This is the lower half of the watertight box that carries a 9.4 kg robotic mower. Datum: the ground under the middle of the rear axle; x right, y forward, z up, in mm.

- Drive units: seats at x ±134 on the axis y 0, z 105; 46 spigot with O-ring, four screws on a 48 square.
- Caster swivels at (±128, 325): two 8 x 19 x 6 bearings each, undersides at z 108 and 134. One caster may carry 52 N, trailing 25.
- Cutter axis (0, 155): a bellows grips a round rim 105.6 across, top at z 88. 8 mm guide rods stand at x ±66 from z 72. A bridge stands at (±54, ±44) from the axis, z 142.
- Shell plungers, 11 across, at (±126, -76) and (±138, 215).
- Battery 56 x 74 x 36 at (0, 10), from z 76.
- Charging socket in the front wall, z 100.
- Upright circuit boards, 178 and 82 wide over their ears, at y -76 and 324, feet at z 75.
- Lid joint at z 146 on 4 mm foam cord.
- Carrying handle across the rear, 120 wide, lower edge at z 79.5; it also backs the shell's rear panel.
- IP45; 100,000 a year.

So many seats must keep their places in one watertight piece that I mould it. Glass-filled polypropylene takes up hardly any water, so the seats stay in size.

The tub has 3.2 mm walls with 2° of draft, and opens upwards. Only the two motor seats and the charging socket lie across the draw, so they alone need slides and a pin.

Casters and plungers stand outside the tub, on shelves with skirts, ribbed at the front, so their holes never pierce the sealed room. A caster's load tips its swivel with 52 x 25 = 1,300 N mm. Over the 26 mm between bearings that is 50 N each. Six small ribs in each seat crush to grip the bearing.

The cutter's opening rises as a well to z 88, which gives the bellows its rim. The tall bridge and board supports are hollow from below, to avoid thick sections that sink.

The inner walls meet the floor without a radius, a point to settle with the toolmaker.

The part in CadQuery (millimetres):

```python
"""Lower chassis."""

import math
import cadquery as cq

WALL, THIN = 3.2, 2.5
PILOT = 3.3
BOSS = 8.4
SMALL_PILOT = 2.45
SMALL_BOSS = 6.2
SEAT_PLAY, CRUSH, CRUSH_RIB = 0.05, 0.12, 1.6  # a side round a bearing, what it crushes off the six ribs of its seat, and their width
AXLE_Z = 105  # also the drive wheels' outer radius
SEAT_X, SEAT_BORE, SEAT_SCREWS = 134, 46, 24
FLOOR_Z = 68
DECK_Z = 141.5
RIM_Z = 146
TUB = [(92, -88, 15), (120, -50, 20), (120, 60, 60), (110, 218, 30), (56, 276, 30), (56, 352, 24)]
GROOVE = 4.8
RIM_WIDTH = 7.2
RIM_SCREWS = [(48, -98.5), (130.5, -41), (130.5, 46), (125.1, 145), (89, 255.9), (66.5, 302), (28, 362.5)]
FRONT_WING = [(100, 184), (152, 197, 12), (150, 346, 20), (40, 346), (40, 270)]
REAR_WING = [(70, -80), (108, -93, 8), (141, -92, 12), (141, -56, 8), (108, -56)]
CUTTER_BOX = (164, 124, 128)  # width, length, top
INLET_Z = 100
INLET_HOLE = 10.3
HANDLE, HANDLE_FOOT_Z = [(60, -80), (60, -110.5, 10)], 79.5
BATTERY_AT, BATTERY = (0, 10, 76), (56, 74, 36)
CLAMP_Z, CLAMP_SCREW_Y = 92, 47
BOARD_T, BOARD_FOOT_Z, BOARD_EAR, BOARD_LEAN = 1.6, 75, (46, 58), 0.6
MAIN_BOARD = (78.2, 92, 89, -76, (-44, 0, 44))
FRONT_BOARD = (30.2, 82, 41, 324, (-17, 17))
CASTER_AT = (128, 325)
SWIVEL_BEARINGS = (108, 134)
BEARING_698 = (8, 19, 6)
CUTTER_Y = 155
CUT_TRAVEL = 15
WELL_R, WELL_TOP_Z, COLLAR_HEIGHT, RING_SCREW = 50, 88, 6, (61.5, 52)
GUIDE_X = 66
GUIDE_D = 8
GUIDE_FOOT_Z = 72
GUIDE_LAND = 6.5
GUIDE_ENDS = (101, 153)  # the outer faces of the two bushes on which the cutter slides along a guide rod, at the middle of its travel
BRIDGE_LEGS = (54, 44)
BRIDGE_FOOT_Z = 142
POSTS = [(126, -76), (138, 215)]
GUIDE_TUBE_Z = 118
PLUNGER_D = 11
SIDES = (-1, 1)


def slope(degrees):
    return math.tan(math.radians(degrees))


def polar(r, degrees):
    return r * math.cos(math.radians(degrees)), r * math.sin(math.radians(degrees))


def ring(r, count, start=0):
    return [polar(r, start + 360 * k / count) for k in range(count)]


def both(*spots):
    """Each spot on the left and on the right."""
    return [(side * s[0], *s[1:]) for s in spots for side in SIDES]


def whole(half):
    """A symmetric outline from its right half."""
    return [*half, *((-c[0], *c[1:]) for c in reversed(half))]


def rect(width, length, r=0, at=(0, 0)):
    return [(at[0] + u * width / 2, at[1] + v * length / 2, r) for u, v in ((1, -1), (1, 1), (-1, 1), (-1, -1))]


def strip(a, b, thickness):
    """The outline of a rib from a to b."""
    a, b = cq.Vector(*a), cq.Vector(*b)
    n = (b - a).normalized().cross(cq.Vector(0, 0, thickness / 2))
    return [(p.x, p.y) for p in (a + n, b + n, b - n, a - n)]


def contour(corners, grow=0.0):
    """A closed outline through corners (x, y, and a radius if it is round), moved outward by grow."""
    if sum(a[0] * b[1] - a[1] * b[0] for a, b in zip(corners, [*corners[1:], corners[0]])) < 0:
        corners = corners[::-1]
    points, turns = [cq.Vector(c[0], c[1]) for c in corners], []
    for k, corner in enumerate(corners):
        u, v = (points[k] - points[k - 1]).normalized(), (points[(k + 1) % len(points)] - points[k]).normalized()
        tip = points[k] + (u + v).cross(cq.Vector(0, 0, grow / (1 + u.dot(v))))
        turn = math.atan2(u.cross(v).z, u.dot(v))
        r = max(corner[2] + grow * math.copysign(1, turn), 0.3) if any(corner[2:]) else 0
        run = r * math.tan(abs(turn) / 2)
        turns.append((tip - u * run, tip + (v - u).normalized() * (r * (1 / math.cos(turn / 2) - 1)), tip + v * run) if r else (tip,))
    edges = []
    for turn, after in zip(turns, [*turns[1:], turns[0]]):
        if len(turn) > 1:
            edges.append(cq.Edge.makeThreePointArc(*turn))
        edges.append(cq.Edge.makeLine(turn[-1], after[0]))
    return cq.Wire.assembleEdges(edges)


def together(solids):
    """Several solids on one workplane, to join or cut in one go."""
    return cq.Workplane().newObject(solids)


def round_piece(corners, at=(0, 0)):
    """A round piece from its half section, as radius and height."""
    return cq.Workplane("XZ", origin=(*at, 0)).polyline(corners).close().revolve(360, (0, 0), (0, 1)).val()


def prism(corners, z0, z1, draft=1.0, grow=0.0):
    """An outline drawn from its root at z0 to z1, narrowing by the draft."""
    root = contour(corners, grow).moved(cq.Location((0, 0, z0)))
    end = contour(corners, grow - abs(z1 - z0) * slope(draft)).moved(cq.Location((0, 0, z1)))
    return cq.Solid.makeLoft([root, end], True)


def post(d, z0, z1, draft=1.0, at=(0, 0)):
    """A round boss or pin of diameter d at its root z0, narrowing to z1 by the draft."""
    base, length = cq.Plane((*at, z0), (1, 0, 0), (0, 0, math.copysign(1, z1 - z0))), abs(z1 - z0)
    return cq.Solid.makeCone(d / 2, d / 2 - length * slope(draft), length).moved(cq.Location(base))


def pilot(z0, z1, at=(0, 0), d=PILOT):
    """The cored hole for a thread-forming screw that enters at z0."""
    return post(d, z0, z1, 0.7, at)


def tower(foot, top, at):
    """A tall screw boss on a hollow stem: its outside, and the core that enters from below."""
    return post(14, foot, top - 14, 1, at).fuse(post(BOSS + 0.6, top - 14, top, 1, at)), post(8.6, foot - 2, top - 17, 1, at)


def crush_ribs(bearing, shoulder, way, at):
    """The ribs that grip a bearing or rod in its moulded seat, from the shoulder to a lead-in short of the mouth."""
    r, end = CRUSH_RIB / 2, shoulder + way * (bearing[2] - 0.2)
    half = [(0, shoulder), (r, shoulder), (r, end - way), (r - 0.35, end), (0, end)]
    return [round_piece(half, (at[0] + x, at[1] + y)) for x, y in ring(bearing[1] / 2 - CRUSH + r, 6, 15)]


def axle_plane(side, x):
    """Square to the axle at that distance from the middle: y up, z outward."""
    return cq.Plane((side * x, 0, AXLE_Z), (0, side, 0), (side, 0, 0))


SEAT_SPOTS = [c[:2] for c in rect(2 * SEAT_SCREWS, 2 * SEAT_SCREWS)]
CUTTER_AT, INSIDE_Z, SHELF_Z = (0, CUTTER_Y), FLOOR_Z + WALL, DECK_Z - WALL
INLET_Y = TUB[-1][1] - WALL - (RIM_Z - INLET_Z) * slope(2)  # inside the front wall
TOWERS = [c[:2] for c in rect(2 * BRIDGE_LEGS[0], 2 * BRIDGE_LEGS[1])]
CLAMP_SCREWS = [(0, BATTERY_AT[1] + side * CLAMP_SCREW_Y) for side in SIDES]
LOOM_CLIPS = [(-96, 70), (-96, 170), (-62, 244)]
GUIDE_BOSS_Z, RING_FOOT_Z = GUIDE_ENDS[0] - CUT_TRAVEL, WELL_TOP_Z - COLLAR_HEIGHT
RING_SCREWS = both(*(polar(RING_SCREW[0], side * RING_SCREW[1]) for side in SIDES))


def board_plane(board):
    """A standing board's back face, leaning on its ribs; z points to the middle of the chassis."""
    way, (c, s) = -math.copysign(1, board[3]), polar(1, BOARD_LEAN)
    return cq.Plane((0, board[3], BOARD_FOOT_Z), (-way, 0, 0), (0, way * c, s))


def board_screws(board):
    """Where the screws stand whose washers hold a board down by its ears."""
    return [board_plane(board).toWorldCoords((side * (board[2] - 5), BOARD_EAR[1], BOARD_T + 4.7)).toTuple() for side in SIDES]


def tub(z0, z1, draft, grow=0.0):
    return prism(whole(TUB), z0, z1, draft, grow)


def tub_room():
    """The inside of the lower chassis, with all that stands in it."""
    stems = [tower(FLOOR_Z, BRIDGE_FOOT_Z, (x, CUTTER_Y + y)) for x, y in TOWERS] + [tower(FLOOR_Z, z, (x, y)) for b in (MAIN_BOARD, FRONT_BOARD) for x, y, z in board_screws(b)]
    box, cradle, low = rect(*CUTTER_BOX[:2], 14, CUTTER_AT), rect(*BATTERY[:2], 5, BATTERY_AT), INSIDE_Z - 1
    walls = (
        cq.Workplane(obj=prism(box, low, CUTTER_BOX[2], 0.6))
        .union(prism(cradle, low, CLAMP_Z - 2, 0.6, grow=3.1))
        .cut(together([prism(box, low, CUTTER_BOX[2], -0.6, grow=-3), prism(cradle, low, CLAMP_Z, -0.6, grow=0.3)]))
        .cut(prism(rect(24, 20, 0, (-24, CUTTER_Y - CUTTER_BOX[1] / 2)), CUTTER_BOX[2] + 1, CUTTER_BOX[2] - 12, 5))  # way for the blade motor's loom
    )
    slot = (
        cq.Workplane("ZY", origin=(60, 0, 0))
        .polyline([(0, 0), (BOARD_T + 0.2, 0), (BOARD_T + 0.6, 3), (9, 3), (9, 90), (0, 90)])
        .close()
        .extrude(120)
        .val()
    )
    ribs = cq.Workplane()
    for board, wall in ((MAIN_BOARD, TUB[0][1]), (FRONT_BOARD, TUB[-1][1])):
        plane = board_plane(board)
        front = board[3] + math.copysign(6, plane.zDir.y)
        ribs = ribs.union(together([prism(strip((x, wall), (x, front), 2.8), low, SHELF_Z, BOARD_LEAN) for x in board[4]]))
        ribs = ribs.cut(together([slot.moved(cq.Location(plane))]))
    room = (
        cq.Workplane(obj=tub(RIM_Z + 1, INSIDE_Z, 2, slope(2) - WALL))
        .faces("<Z").edges().fillet(5)
        .cut(walls)
        .cut(ribs)
        .cut(post(2 * WELL_R + 6, low, WELL_TOP_Z, 0.6, CUTTER_AT))
        .cut(together([stem for stem, _ in stems]))
        .cut(together([post(13.6, low, GUIDE_BOSS_Z, 0.6, (x, CUTTER_Y)) for x, in both((GUIDE_X,))]))
        .cut(together([post(BOSS, low, CLAMP_Z, 0.6, at) for at in CLAMP_SCREWS] + [post(SMALL_BOSS + 0.3, low, RING_FOOT_Z, 0.6, (x, CUTTER_Y + y)) for x, y in RING_SCREWS]))
        .cut(together([prism(rect(BATTERY[0] + 3, 2.2, 0, (0, BATTERY_AT[1] + y)), low, BATTERY_AT[2], 1) for y in (-22, 22)]))
        .cut(together([prism(rect(240, 2.2, 0, (0, y)), low, INSIDE_Z + 7, 1) for y in (-48, 80, 232, 268)]))
        .cut(together([prism(strip((x, y), (x + math.copysign(16, x), y), 2.6), low, SHELF_Z - 6, 0.6) for x, y in both((108, 38), (108, -36), (105, 100), (102, 140), (98, 195))]))
        .cut(together([post(3.2, low, INSIDE_Z + 16, 1, (x + side * 4, y)) for x, y in LOOM_CLIPS for side in SIDES]))
    )
    return room, [core for _, core in stems]


def outrigger(outline, depth, ribs=()):
    """An outrigger: a shelf with a skirt and ribs under it."""
    hollow = cq.Workplane(obj=prism(outline, DECK_Z - depth - 1, SHELF_Z, 1, grow=-THIN - 0.2))
    for a, b in ribs:
        hollow = hollow.cut(prism(strip(a, b, 2.3), DECK_Z, DECK_Z - depth - 2, 0.6))
    return cq.Workplane(obj=prism(outline, DECK_Z, DECK_Z - depth, 1)).cut(hollow)


def motor_seat():
    """Along the axle, from inside the wall out to the seat."""
    rib = prism(strip((24, 0), (31.5, 0), 2.4), -22, -1, 0.6)
    return (
        cq.Workplane(obj=post(SEAT_BORE + 7.4, -22, 0, 0.6))
        .union(together([post(BOSS + 0.2, -22, 0, 0.6, at) for at in SEAT_SPOTS]))
        .union(together([rib.moved(cq.Location((0, 0, 0), (0, 0, 1), a)) for a in range(45, 360, 90)]))
        .val()
    )


def hoop(outline, inner, outer, z0, z1, draft=1.0):
    """A wall along an outline, between two offsets of it."""
    return cq.Workplane(obj=prism(outline, z0, z1, draft, outer)).cut(prism(outline, z0, z1, -draft, inner))


room, cores = tub_room()
low, high = SWIVEL_BEARINGS
seat, width = BEARING_698[1] / 2 + SEAT_PLAY, BEARING_698[2]
cx, cy = CASTER_AT
wings = [outrigger(FRONT_WING, 22, [((cx - 10, cy - 4), (48, cy - 34)), ((cx - 2, cy - 10), (100, 222)), ((cx + 9, cy), (150, cy)), ((70, 262), (151, 262)), ((104, 234), (151, 234))]), outrigger(REAR_WING, 14)]
seats = [cq.Location(axle_plane(side, SEAT_X)) for side in SIDES]

chassis = (
    cq.Workplane(obj=tub(RIM_Z, FLOOR_Z, 2))
    .faces("<Z").edges().fillet(5 + WALL)
    .union(together([tub(DECK_Z, z, 1, RIM_WIDTH) for z in (RIM_Z, SHELF_Z)]))
)
for wing in wings:
    chassis = chassis.union(wing).union(wing.mirror("YZ"))

# carrying handle, which also backs the rear panel
handle = hoop(whole(HANDLE), -WALL - 0.9, 0, DECK_Z, HANDLE_FOOT_Z, 0.6).intersect(
    cq.Workplane(origin=(0, TUB[0][1] - 16.5, HANDLE_FOOT_Z)).box(200, 40, DECK_Z - HANDLE_FOOT_Z, centered=(True, True, False))
)
motor_mount = motor_seat()
chassis = (
    chassis
    .union(together([post(BOSS, DECK_Z, z, 1, at) for at in both(*RIM_SCREWS) for z in (RIM_Z, RIM_Z - 16.5)]))
    .union(together([post(25, DECK_Z, low - 1, 0.6, at) for at in both(CASTER_AT)]))
    .union(together([post(PLUNGER_D + 5.6, DECK_Z, GUIDE_TUBE_Z, 0.6, at) for at in both(*POSTS)]))
    .union(together([motor_mount.moved(place) for place in seats]))
    .union(handle)
    .cut(room)
)

groove = cq.Workplane(obj=tub(RIM_Z + 1, DECK_Z, 1, GROOVE)).cut(tub(DECK_Z - 1, RIM_Z + 2, 1))
inlet = cq.Workplane("XZ", origin=(0, INLET_Y + WALL + 1, INLET_Z)).circle(INLET_HOLE / 2).extrude(WALL + 2)
chassis = (
    chassis
    .cut(groove)  # groove for the cord seal
    .cut(together([*cores, post(2 * WELL_R + 0.6, FLOOR_Z - 1, WELL_TOP_Z + 1, 0.6, CUTTER_AT)]))
    .cut(inlet)  # charging socket
    .cut(together([pilot(RING_FOOT_Z, INSIDE_Z + 1, (x, CUTTER_Y + y), SMALL_PILOT) for x, y in RING_SCREWS]))
    .cut(together([pilot(RIM_Z, RIM_Z - 14, at) for at in both(*RIM_SCREWS)] + [pilot(CLAMP_Z, INSIDE_Z, at) for at in CLAMP_SCREWS]))
    .cut(together([pilot(BRIDGE_FOOT_Z, BRIDGE_FOOT_Z - 14.5, (x, CUTTER_Y + y)) for x, y in TOWERS]))
    .cut(together([pilot(z, z - 14.5, (x, y)) for b in (MAIN_BOARD, FRONT_BOARD) for x, y, z in board_screws(b)]))
)

socket = [(0, GUIDE_FOOT_Z), (GUIDE_D / 2 + SEAT_PLAY, GUIDE_FOOT_Z), (GUIDE_D / 2 + SEAT_PLAY, GUIDE_FOOT_Z + GUIDE_LAND),
          (GUIDE_D / 2 + 0.18, GUIDE_BOSS_Z - 0.6), (GUIDE_D / 2 + 0.6, GUIDE_BOSS_Z), (0, GUIDE_BOSS_Z)]
swivel = [(0, low - 1), (seat + 0.6, low - 1), (seat, low), (seat, low + width), (seat - 0.6, low + width), (seat - 0.95, high), (seat, high), (seat, high + width), (seat + 0.5, DECK_Z), (0, DECK_Z)]
seat_cuts = [
    post(SEAT_BORE + 0.2, 0, -22, 0.55),
    cq.Workplane().circle((SEAT_BORE + 4.8) / 2).extrude(-1.55).val(),
    *(pilot(0, -15.5, at) for at in SEAT_SPOTS),
]
chassis = (
    chassis
    .cut(together([round_piece(socket, (x, CUTTER_Y)) for x, in both((GUIDE_X,))] + [round_piece(swivel, at) for at in both(CASTER_AT)]))
    .union(together([rib for at in both(CASTER_AT) for rib in (*crush_ribs(BEARING_698, low + width, -1, at), *crush_ribs(BEARING_698, high, 1, at))]))
    .cut(together([post(PLUNGER_D + 0.6, DECK_Z, GUIDE_TUBE_Z, 0.55, at) for at in both(*POSTS)]))
    .cut(together([s.moved(place) for place in seats for s in seat_cuts]))
)

result = chassis
```
